This housing ends each arm of a six-rotor toy: it holds one motor and rotor, and the craft lands on it. Heights count from the floor, distances inboard from the rotor's axis.

- Arm: 5 mm square tube, axis 40.5 high, ending 37 inboard, with a 2.1 mm hole in its lower wall 41 inboard. Four wires leave its 4 mm bore.
- Motor: 12 mm can with flats 10 apart, 25 long, standing at 34.5, 17.5 inboard. It reaches 95 °C and needs air. Its 6.3 mm pinion points down.
- Two 3 x 6 x 2.5 mm bearings: one from 32 up, one ending at 59.
- Gear: 30.7 mm across, 28.5 to 31 high; it must come out downward.
- A cover rests at 46.8 and hooks under at 36.7, on a body 10.2 wide, 25 to 38 inboard.
- A 3 mm LED shines down.
- Loads: 6 N up at the foot, 1.4 N lift, 22 mN m.

180,000 a year.

The motor's heat rules out ABS, which softens near 95 °C. PA6 stands it, and is tough enough for the foot. One moulding holds both axes, so the gear centres don't depend on assembly.

The gear runs in a round shroud, open below, with 0.8 mm of air round its teeth. Five spokes carry a slim tower with a bearing seat at each end. The lower bearing's shoulder lies above it and takes the lift. Small ribs grip bearings, motor and tube, which allows for their tolerances and the mould's draft.

The foot is a curved ladder, 96° round the shroud's outer side, with three windows. One slide forms its outside; another forms the tube's socket, 13 mm deep. A screw from below locks the tube.

Three slots in the motor's seat bare the can to moving air. Between seat and socket a beam, 10.2 mm wide, has an open well where the wires come up. The LED sits in its floor, and the cover hooks under its edges.

The part in build123d (millimetres):

```python
"""Pod housing."""

import math
from build123d import *

ROTOR_R = 250
WALL, THIN = 1.3, 1                          # of the walls round motor and tube, and of the shroud's
DRAFT = 1
ROOT_FILLET = 0.5
RIB_R, CRUSH = 0.35, 0.1                     # crush ribs stand this far into what they grip, on each side
ROD, ROD_BORE, ROD_L, ROD_Z = 5, 4, 200, 40.5
ROD_FROM = 13
ROD_LO, ROD_HI = ROD_Z - ROD / 2, ROD_Z + ROD / 2
SLEEVE_LO, SLEEVE_HI = ROD_LO - WALL, ROD_HI + WALL
SCREW_L = 5
PILOT = 1.3
LOCK_Z = ROD_LO + 0.9 - SCREW_L
MODULE, PINION_TEETH, GEAR_TEETH, SHIFT = 0.5, 10, 60, 0.3
CENTRES = MODULE * (PINION_TEETH + GEAR_TEETH) / 2
PINION_D = MODULE * (PINION_TEETH + 2 + 2 * SHIFT)
SHROUD_R, SHROUD_WALL, SHROUD_Z, SHROUD_TOP = 17.2, THIN, 27.5, 34
SPOKES, SPOKE_Z = [0, 80, -80, 148, -148], 32
TOWER_D, TOWER_TOP = 8.6, 59
BEARING_D = 6
BEARING_W = 2.5
BEARING_CRUSH = 0.06
MOTOR_D = 12
MOTOR_FLATS = 10
MOTOR_Z = 34.5
MOTOR_GRIP = 11
POD_HALF, SEAT_TOP, SEAT_END = 6.25, 53, -22.7
VENT_Z, VENT_Y, VENT_W, FLUE_W = 41, 3.2, 2.4, 4.6   # two slots that show the motor's can, and a third under the cover
TAIL_X = -CENTRES - MOTOR_D / 2 - WALL
BEAM_X, BEAM_HALF, BEAM_TOP, SOCKET_X, WELL_X = -38, 5.1, 46.8, -50, -36
BEAM_WALL, COLLAR_L, COLLAR_H = 1.1, 1.5, 0.4
ROD_END = ROD_FROM + ROD_L - ROTOR_R
POD_LOCK_X = -41                             # the screw that locks the pod on its rod
LED_X, LED_D = -28, 3
FOOT_R, FOOT_ROOT_R, FOOT_ARC = 20.3, 18.8, 48   # outer radius at the floor and at the shroud, and half the arc
FOOT_INSIDE = [(FOOT_R - 1.4, 0), (16.8, 12), (SHROUD_R - SHROUD_WALL, SHROUD_Z)]   # r, z: the wall is thickest at the middle rung
FOOT_WINDOWS = [(-5.9, 22.8, 10, 8), (5.9, 22.8, 10, 8), (0, 10.5, 22, 10.2)]   # y, z, width, height
ON_BASE = (Align.CENTER, Align.CENTER, Align.MIN)


def level(z):
    return Plane.XY.offset(z)


def polar(r, angle):
    return r * math.cos(math.radians(angle)), r * math.sin(math.radians(angle))


def rise(length, angle):
    return length * math.tan(math.radians(angle))


def shroud_outline(inset):
    """The gear's circle, drawn out to a tail round the pinion."""
    radius, half, knee, end = SHROUD_R - inset, POD_HALF + 0.2 - inset, -CENTRES - 3.5 + inset / 3, TAIL_X - 0.5 + 1.4 * inset
    touch = math.degrees(math.atan2(half, knee) - math.acos(radius / math.hypot(knee, half)))
    with BuildSketch() as outline:
        with BuildLine():
            Polyline(polar(radius, touch), (knee, half), (end, half), (end, -half), (knee, -half), polar(radius, -touch))
            ThreePointArc(polar(radius, -touch), (radius, 0), polar(radius, touch))
        make_face()
    return outline.sketch


def motor_outline(play=0):
    """An N50 can: round, with two flats."""
    with BuildSketch() as outline:
        Circle(MOTOR_D / 2 + play)
        Rectangle(2 * MOTOR_D, MOTOR_FLATS + 2 * play, mode=Mode.INTERSECT)
    return outline.sketch


def foot_windows():
    """The foot's three windows, as prisms along x."""
    with BuildPart() as windows:
        with BuildSketch(Plane.YZ.offset(FOOT_R + 2)):
            for y, z, width, height in FOOT_WINDOWS:
                with Locations((y, z)):
                    RectangleRounded(width + 0.2, height + 0.2, 2.2)
        extrude(amount=-FOOT_R + 5, taper=DRAFT)
    return windows.part


def foot():
    """A curved ladder that flares down from the outer side of the shroud, which thickens toward it."""
    flank = Plane((0, 0, 0), x_dir=(*polar(1, FOOT_ARC + 90), 0), z_dir=(*polar(1, FOOT_ARC), 0))
    with BuildPart() as flank_cut:
        with BuildSketch(flank) as side:
            Polygon((-3.5, -1), (14, -1), (14, SHROUD_Z), (1.6, SHROUD_Z), (0, 0), (-3.5, 0), align=None)
            fillet(side.vertices().filter_by_position(Axis.X, 1, 2), 5)
            fillet(side.vertices().filter_by_position(Axis.X, -0.1, 0.1), 3)
        extrude(amount=FOOT_R + 2)
        mirror(about=Plane.XZ)
    windows = foot_windows()
    with BuildPart() as ladder:
        with BuildSketch(Plane.XZ):
            Polygon((FOOT_R, 0), (FOOT_ROOT_R, SHROUD_Z), (SHROUD_R - 0.3, SHROUD_TOP), (SHROUD_R - 0.6, SHROUD_TOP), (SHROUD_R - 0.6, SHROUD_Z), *FOOT_INSIDE[::-1], align=None)
        revolve(revolution_arc=SPOKES[1])
        mirror(about=Plane.XZ)
        with BuildSketch():
            Rectangle(3 * FOOT_R, 2 * (SHROUD_R - 0.3 + rise(SHROUD_Z, DRAFT)))
        extrude(amount=SHROUD_TOP, taper=DRAFT, mode=Mode.INTERSECT)
        add([flank_cut.part, windows], mode=Mode.SUBTRACT)
    return ladder.part


def rod_socket_bore():
    """The rod's square seat, with its crush ribs and lead-in, and the wires' way into the pod."""
    with BuildPart() as bore:
        with Locations((SOCKET_X - 0.2, 0, ROD_Z)):
            Box(ROD_END - SOCKET_X + 0.2, ROD + 0.08, ROD + 0.08, align=(Align.MIN, Align.CENTER, Align.CENTER))
        with BuildSketch(Plane.YZ.offset(ROD_END)):
            with Locations((0, ROD_Z)), PolarLocations(ROD / 2 - CRUSH + RIB_R, 4), GridLocations(0, 3, 1, 2):
                Circle(RIB_R)
        extrude(amount=SOCKET_X + 1.5 - ROD_END, mode=Mode.SUBTRACT)
        with BuildSketch(Plane.YZ.offset(SOCKET_X - 0.2)):
            with Locations((0, ROD_Z)):
                Rectangle(ROD + 0.8, ROD + 0.8)
        extrude(amount=1, taper=28)
        with Locations((ROD_END, 0, ROD_Z)):
            Cylinder(ROD_BORE / 2 + 0.05, WELL_X + 0.4 - ROD_END, rotation=(0, 90, 0), align=ON_BASE)
    return bore.part


UNDER_BEAM = [(2 * SOCKET_X, SHROUD_Z), (TAIL_X + 0.3, SHROUD_Z), (TAIL_X - 0.2, SLEEVE_LO), (2 * SOCKET_X, SLEEVE_LO)]   # the tail's end leans out under the beam

ladder, bore = foot(), rod_socket_bore()
outer, inner = ([level(z) * shroud_outline(inset + rise(z - SHROUD_Z, DRAFT)) for z in (SHROUD_Z, SHROUD_TOP)] for inset in (0, SHROUD_WALL))
can, mouth, floor_z = motor_outline(0.04), motor_outline(0.23), MOTOR_Z - 1.5
with BuildPart() as pod:
    # Five spokes that rise toward the tower
    for angle in SPOKES:
        reach = SHROUD_R + 1 if abs(angle) > 90 else SHROUD_R - 0.7   # the two inner ones end in the tail
        for z_in, z_out, width in ((SPOKE_Z, SPOKE_Z, 1.5), (SHROUD_TOP + 4.5, SHROUD_TOP - 0.1, 1.25)):
            corners = [(3.6, -width / 2, z_in), (reach, -width / 2, z_out), (reach, width / 2, z_out), (3.6, width / 2, z_in)]
            add(Face(Wire.make_polygon(corners)).rotate(Axis.Z, angle))
        loft()
    # Shroud and foot
    with BuildPart():
        loft(outer)
        loft(inner, mode=Mode.SUBTRACT)
    add(ladder)
    # Tower, with a rib on each side and a web to the motor's seat
    with BuildSketch(level(SPOKE_Z)):
        Circle(TOWER_D / 2)
    extrude(amount=TOWER_TOP - SPOKE_Z, taper=0.6)
    with BuildSketch(level(SPOKE_Z)):
        for angle in SPOKES[1:3]:
            Rectangle(5.8, 1.3, rotation=angle, align=(Align.MIN, Align.CENTER))
        Rectangle(CENTRES - MOTOR_D / 2, 1.4, align=(Align.MAX, Align.CENTER))
    extrude(amount=TOWER_TOP - 3 - SPOKE_Z, taper=0.6)
    # Motor seat
    with BuildSketch(level(floor_z)) as seat:
        with Locations((SEAT_END, 0)):
            Rectangle(MOTOR_D / 2 + WALL - CENTRES - SEAT_END, 2 * POD_HALF + 0.1, align=(Align.MIN, Align.CENTER))
        fillet(seat.vertices().group_by(Axis.X)[-1], 4)
    extrude(amount=SEAT_TOP - floor_z, taper=0.6)
    with BuildSketch(level(floor_z)):
        with Locations((TAIL_X - 0.3, 0)):
            Rectangle(4, 2 * BEAM_HALF - 0.2, align=(Align.MIN, Align.CENTER))
    extrude(amount=SEAT_TOP - floor_z, taper=0.6)
    with BuildSketch(Plane.XZ):
        Polygon(*UNDER_BEAM, align=None)
    extrude(amount=SHROUD_R, both=True, mode=Mode.SUBTRACT)
    # Beam with the wire well, and the rod's socket
    with BuildPart() as beam:
        with BuildSketch(level(SLEEVE_LO)):
            with Locations((BEAM_X, 0)):
                Rectangle(SEAT_END + 0.5 - BEAM_X, 2 * BEAM_HALF, align=(Align.MIN, Align.CENTER))
        extrude(amount=BEAM_TOP - SLEEVE_LO, taper=DRAFT)
        fillet(beam.edges().filter_by(Axis.X).group_by(Axis.Z)[-1], ROOT_FILLET)   # clears the cover's round corners
    with BuildSketch(level(SLEEVE_LO)):
        with Locations((SOCKET_X, 0)):
            Rectangle(BEAM_X + 1 - SOCKET_X, ROD + 2 * WALL + 0.2, align=(Align.MIN, Align.CENTER))
    extrude(amount=SLEEVE_HI - SLEEVE_LO, taper=DRAFT)
    with BuildSketch(level(SLEEVE_LO)):
        with Locations((SOCKET_X, 0)):
            Rectangle(COLLAR_L, ROD + 2 * (WALL + COLLAR_H) + 0.2, align=(Align.MIN, Align.CENTER))
    extrude(amount=SLEEVE_HI + COLLAR_H - SLEEVE_LO, taper=DRAFT)
    with BuildSketch(level(BEAM_TOP)):
        with Locations((WELL_X, 0)):
            Rectangle(TAIL_X - 0.1 - WELL_X, 2 * (BEAM_HALF - BEAM_WALL), align=(Align.MIN, Align.CENTER))
    extrude(amount=ROD_LO - BEAM_TOP, taper=DRAFT, mode=Mode.SUBTRACT)
    with Locations((POD_LOCK_X, 0, LOCK_Z)):
        Cone(2, 2.1, SLEEVE_LO - LOCK_Z, align=ON_BASE)
        Cone(PILOT / 2 + 0.03, PILOT / 2 - 0.02, ROD_LO - LOCK_Z + 0.1, align=ON_BASE, mode=Mode.SUBTRACT)
    add(bore, mode=Mode.SUBTRACT)
    with Locations((LED_X, 0, ROD_LO)):
        Hole(LED_D / 2 + 0.08, WALL)   # seat of a 3 mm LED
    # The motor's pocket is drafted, and ribs centre the can in it; the pinion passes its floor
    loft([Pos(-CENTRES, 0, MOTOR_Z) * can, Pos(-CENTRES, 0, SEAT_TOP) * mouth], mode=Mode.SUBTRACT)
    with Locations((-CENTRES, 0, MOTOR_Z)):
        with Locations(*[polar(MOTOR_D / 2 - CRUSH + RIB_R, angle) for angle in (0, 145, -145)]):
            Cylinder(RIB_R, MOTOR_GRIP, align=ON_BASE)
        with GridLocations(4, MOTOR_FLATS + 2 * (RIB_R - CRUSH), 2, 2):
            Cylinder(RIB_R, MOTOR_GRIP, align=ON_BASE)
    with Locations((-CENTRES, 0, MOTOR_Z)):
        Hole(PINION_D / 2 + 0.35, 1.5)
    # Two slots bare the can to the downwash
    with BuildSketch(level(VENT_Z)):
        with Locations((MOTOR_D / 2 - CENTRES, 0)), GridLocations(0, 2 * VENT_Y, 1, 2):
            Rectangle(MOTOR_D / 2, VENT_W)
        # The air that enters the cover's open back meets the can through a third, and leaves through the well's floor
        with Locations((TAIL_X, 0)):
            Rectangle(MOTOR_D / 2, FLUE_W)
    extrude(amount=SEAT_TOP + 0.5 - VENT_Z, taper=-DRAFT, mode=Mode.SUBTRACT)
    with Locations(((WELL_X + LED_X) / 2 - 1, 0, ROD_LO)):
        Hole(1.7, WALL)
    # Seats of two MR63 bearings, each with a lead-in, six crush ribs and a shoulder
    seat_r, low, high = BEARING_D / 2 + 0.03, SPOKE_Z + BEARING_W, TOWER_TOP - BEARING_W
    with BuildSketch(Plane.XZ):
        Polygon((0, SPOKE_Z), (seat_r + 0.3, SPOKE_Z), (seat_r + 0.04, SPOKE_Z + 0.3), (seat_r, low), (seat_r - 0.6, low), (seat_r - 0.35, high), (seat_r, high),
                (seat_r + 0.04, TOWER_TOP - 0.3), (seat_r + 0.3, TOWER_TOP), (0, TOWER_TOP), align=None)
    revolve(mode=Mode.SUBTRACT)
    for start, end in ((SPOKE_Z + 0.5, low), (high, TOWER_TOP - 0.5)):
        with Locations((0, 0, start)), PolarLocations(BEARING_D / 2 - BEARING_CRUSH + RIB_R, 6, 30):
            Cylinder(RIB_R, end - start, align=ON_BASE)

result = pod.part
```
